A robot vacuum backs against this panel to be charged and emptied. Places are from the docked robot's upright axis (y rearward) and the floor (z).

- The robot's back is round, radius 169.4 mm. It can push with 30 N.
- Two charging contacts on sliders, 32 × 15 mm with round ends, at x ±65, z 54. They need guiding along y; their flanges rest at y 177.
- A suction mouth, 74 × 37 mm with 7 mm corners, at x 0, z 28, moves along y. Its carrier rests at y 179, and needs stops at x ±43.
- A bracket at y 199 is held by four 2.9 mm screws at (±54, 24) and (±38, 59).
- An infrared beacon, 22 × 10 mm, sits behind the panel at z 98 and must reach the robot.
- The dock's shell takes over at y 201 and above z 120; it is 216 mm wide there.
- Mains parts lie behind. 100,000 a year.

The beacon settles the material. It has to shine through a closed, dark face, so I take flame-retardant polycarbonate in a black that passes infrared, and need no separate window.

Everything behind the panel moves or screws in along y, so the mould opens that way too. Sleeves, screw posts, mouth stops and the beacon's socket then come out without slides. The sleeves guide the contact sliders with about 0.2 mm a side at their rear ends, where they also stop the flanges at y 177. Four short ribs end at y 179 and stop the mouth's carrier. The screw posts run back to y 199.

The hollow has a radius of 175 mm at the top, which leaves 5.6 mm round the robot for a crooked approach. Its wall is 3.2 mm, and 14 mm radii lead from the hollow to the outer sides. The opening clears the rubber mouth by about 1 mm all round, so the mouth can slide without rubbing.

The model, in build123d:

```python
"""Black front. Hollow for the robot's back; it is drawn from its mould along y."""

from functools import cache
from math import acos, hypot, radians, sin, tan
from build123d import *

def pair(*points):
    """Each place and its mirror image on the other side."""
    return [(side * p[0], *p[1:]) for p in points for side in (1, -1)]


def about(middle, size):
    return (middle - size / 2, middle + size / 2)


DRAFT = 0.6
WALL = 2.0  # thickness of the mouth carrier's flange
BOSS = 6.2
PILOT = 2.3
EYE_SIZE = (22, 10)
COIL_L = 18
DOCK_X = 110.5
DOCK_FRONT = 147
DOCK_REAR = 312
DOCK_DRAFT = 0.52
DOCK_WALL = 3.2
FRONT_BULGE, SIDE_BULGE, FRONT_CORNER, REAR_CORNER = 6, 2, 32, 26
HEM_Z = 1
BLACK_TOP = 120
RIM_TOP = 365
SETBACK = 3  # a bevel leads from the white front back to the black one, and runs out round the corners
HOLLOW_R = 175
BLACK_END = 201
CONTACT_X = 65
CONTACT_Z = 54
CARRIER_SIZE = (32, 15)
DOCK_MOUTH = (74, 37)
DOCK_MOUTH_Z = 28
BRACKET_Y, MOUTH_SPRING_X, BRACKET_SCREWS = 199, 43, pair((54, 24), (38, 59))
BEACON_Z = 98
BEACON_Y = HOLLOW_R + DOCK_WALL + 0.4
SUB, KEEP = Mode.SUBTRACT, Mode.INTERSECT


def tapered(face, z0, z1, draft=DRAFT):
    """A face of the XY plane, drawn from z0 to z1; it has its size at z0 and narrows by the draft."""
    way = 1 if z1 > z0 else -1
    solid = Solid.extrude(face.moved(Pos(0, 0, z0)), (0, 0, z1 - z0))
    if not draft:
        return solid
    sides = [f for f in solid.faces() if f.bounding_box().size.Z > 1e-4]
    return solid.draft(sides, Plane((0, 0, z0), z_dir=(0, 0, way)), draft)


class Drawn(BasePartObject):
    """A drafted extrusion of a sketch."""

    def __init__(self, sketch, z0, z1, draft=DRAFT, mode=Mode.ADD):
        super().__init__(Part([tapered(face, z0, z1, draft) for face in sketch.faces()]), mode=mode)


class Pad(Drawn):
    """A drafted block, rib or pocket between two x, two y and two z."""

    def __init__(self, xs, ys, zs, r=0, draft=DRAFT, mode=Mode.ADD):
        (x0, x1), (y0, y1) = sorted(xs), sorted(ys)
        super().__init__(outline([(x0, y0), (x1, y0), (x1, y1), (x0, y1)], r), *zs, draft, mode)


class Post(BasePartObject):
    """A drafted round that has its diameter at z0."""

    def __init__(self, d, z0, z1, draft=DRAFT, mode=Mode.ADD):
        base, high = Plane((0, 0, z0), z_dir=(0, 0, z1 - z0)), abs(z1 - z0)
        solid = Solid.make_cone(d / 2, d / 2 - high * tan(radians(draft)), high, base) if draft else Solid.make_cylinder(d / 2, high, base)
        super().__init__(solid, mode=mode)


class Pilot(Post):
    """The drafted hole in which a screw forms its thread, entered at z0."""

    def __init__(self, d, z0, z1):
        super().__init__(d + 0.1, z0, z1, mode=SUB)
        Post(d + 0.7, z0, z0 + (0.36 if z1 > z0 else -0.36), 45, SUB)


class Across(BasePartObject):
    """An outline of (y, z) drawn along x."""

    def __init__(self, face, x0, x1, mode=Mode.ADD):
        super().__init__(Solid.extrude(face.moved(Plane.YZ.offset(x0).location), (x1 - x0, 0, 0)), mode=mode)


def outline(points, r=0):
    """A polygon's face; a point's third number, or else r, rounds that corner."""
    edges, ends = [], []
    for a, b, c in zip(points[-1:] + points[:-1], points, points[1:] + points[:1]):
        radius, corner = b[2] if len(b) > 2 else r, Vector(*b[:2])
        u, v = (Vector(*a[:2]) - corner).normalized(), (Vector(*c[:2]) - corner).normalized()
        half = acos(max(-1, min(1, u.dot(v)))) / 2
        reach = radius / tan(half)
        ends.append((corner + u * reach, corner + v * reach))
        if radius:
            edges.append(Edge.make_three_point_arc(ends[-1][0], corner + (u + v).normalized() * (radius / sin(half) - radius), ends[-1][1]))
    edges += [Edge.make_line(a[1], b[0]) for a, b in zip(ends, ends[1:] + ends[:1]) if (a[1] - b[0]).length > 1e-6]
    return facing_up(Face(Wire(edges)))


def facing_up(face):
    return face if face.normal_at().Z > 0 else -face


def oblong(size, r=None, grow=0):
    """A rectangle about the origin with round corners, or with round ends if r is left out."""
    x, y = size[0] / 2 + grow, size[1] / 2 + grow
    return outline([(-x, -y), (x, -y), (x, y), (-x, y)], min(x, y) if r is None else max(r + grow, 0))


def facing_rear(x, y, z):
    """A frame whose z points to the rear and whose y points down."""
    return Location((x, y, z), (-90, 0, 0))


@cache
def dock_rim(setback=0):
    """The dock's plan at the rim of its upper shell: four bulged sides with round corners."""
    x, front, rear = DOCK_X - SIDE_BULGE, DOCK_FRONT + FRONT_BULGE, DOCK_REAR - SIDE_BULGE
    with BuildSketch() as plan:
        with BuildLine():
            ThreePointArc((-x, front), (0, DOCK_FRONT), (x, front))
            ThreePointArc((x, rear), (0, DOCK_REAR), (-x, rear))
            for side in (1, -1):
                ThreePointArc((side * x, front), (side * DOCK_X, (front + rear) / 2), (side * x, rear))
        make_face()
        if setback:
            r = (x**2 + FRONT_BULGE**2) / (2 * FRONT_BULGE)
            with Locations((0, DOCK_FRONT + setback + r)):
                Circle(r, mode=KEEP)
        fillet(plan.vertices().sort_by(Axis.Y)[:2], FRONT_CORNER)
        fillet([v for v in plan.vertices() if v.Y > rear - 0.1], REAR_CORNER)
    return facing_up(plan.face())


def shrunk(face, by):
    """A smooth outline of arcs, moved inward."""
    edges = []
    for edge in face.edges():
        inward = lambda t: Vector(0, 0, 1).cross(edge % t)
        way = 1 if face.is_inside(edge @ 0.5 + inward(0.5)) else -1
        edges.append(Edge.make_three_point_arc(*[edge @ t + inward(t) * way * by for t in (0, 0.5, 1)]))
    return facing_up(Face(Wire(edges)))


def dock_inset(z):
    return (RIM_TOP - min(z, RIM_TOP)) * tan(radians(DOCK_DRAFT))


def dock_plan(z, inset=0):
    return shrunk(dock_rim(SETBACK if z <= BLACK_TOP else 0), dock_inset(z) + inset)


def black_plan(inset=0):
    with BuildSketch() as plan:
        add(dock_plan(BLACK_TOP))
        Circle(HOLLOW_R, mode=SUB)
        fillet([v for v in plan.vertices() if abs(hypot(v.X, v.Y) - HOLLOW_R) < 0.01], 14)
    return shrunk(facing_up(plan.face()), inset)


def black_body(inset):
    return tapered(black_plan(inset), BLACK_TOP, 0, DOCK_DRAFT)


SPRING_FOOT = BRACKET_Y - COIL_L
SLEEVE_END, FLANGE_Y = SPRING_FOOT - 4, SPRING_FOOT - WALL

edges = outline([(100, HEM_Z + 1.2), (BLACK_END + 1.3, HEM_Z), (BLACK_END - 0.1, BLACK_TOP - 0.05, 2), (100, BLACK_TOP - 1.25)])
with BuildPart() as front:
    with Locations(*[facing_rear(x, 0, CONTACT_Z) for x in (CONTACT_X, -CONTACT_X)]):  # sleeves of the contacts
        Drawn(oblong(CARRIER_SIZE, grow=2.3), DOCK_FRONT, SLEEVE_END)
    for x, z in BRACKET_SCREWS:
        with Locations(facing_rear(x, 0, z)):
            Post(BOSS + 0.7, DOCK_FRONT + 15, BRACKET_Y)
    with Locations(facing_rear(0, 0, BEACON_Z)):  # socket of the beacon
        Drawn(oblong(EYE_SIZE, 0, 1.6), HOLLOW_R, BEACON_Y + 3)
        Drawn(oblong(EYE_SIZE, 0, 0.1), BEACON_Y, BEACON_Y + 3, 0, SUB)
    for side in (1, -1):  # the mouth's stops
        with Locations(facing_rear(side * MOUTH_SPRING_X, 0, DOCK_MOUTH_Z)):
            for v in (-7, 7):
                Pad((-1.2, 1.2), about(v, 5), (DOCK_FRONT + 15, FLANGE_Y))
    add(Pad((-120, 120), (100, 320), (0, BLACK_TOP), draft=0, mode=Mode.PRIVATE) - black_body(DOCK_WALL - 0.5), mode=SUB)
    add((black_body(0) - black_body(DOCK_WALL)) & Across(edges, -120, 120, Mode.PRIVATE))
    with Locations(*[facing_rear(x, 0, CONTACT_Z) for x in (CONTACT_X, -CONTACT_X)]):
        Drawn(oblong(CARRIER_SIZE, grow=0.5), DOCK_FRONT, SLEEVE_END + 1, mode=SUB)
    with Locations(facing_rear(0, 0, DOCK_MOUTH_Z)):
        Drawn(oblong(DOCK_MOUTH, 7, 1.2), HOLLOW_R - 8, HOLLOW_R + 5, mode=SUB)
    for x, z in BRACKET_SCREWS:
        with Locations(facing_rear(x, 0, z)):
            Pilot(PILOT, BRACKET_Y, BRACKET_Y - 22)

result = front.part
```
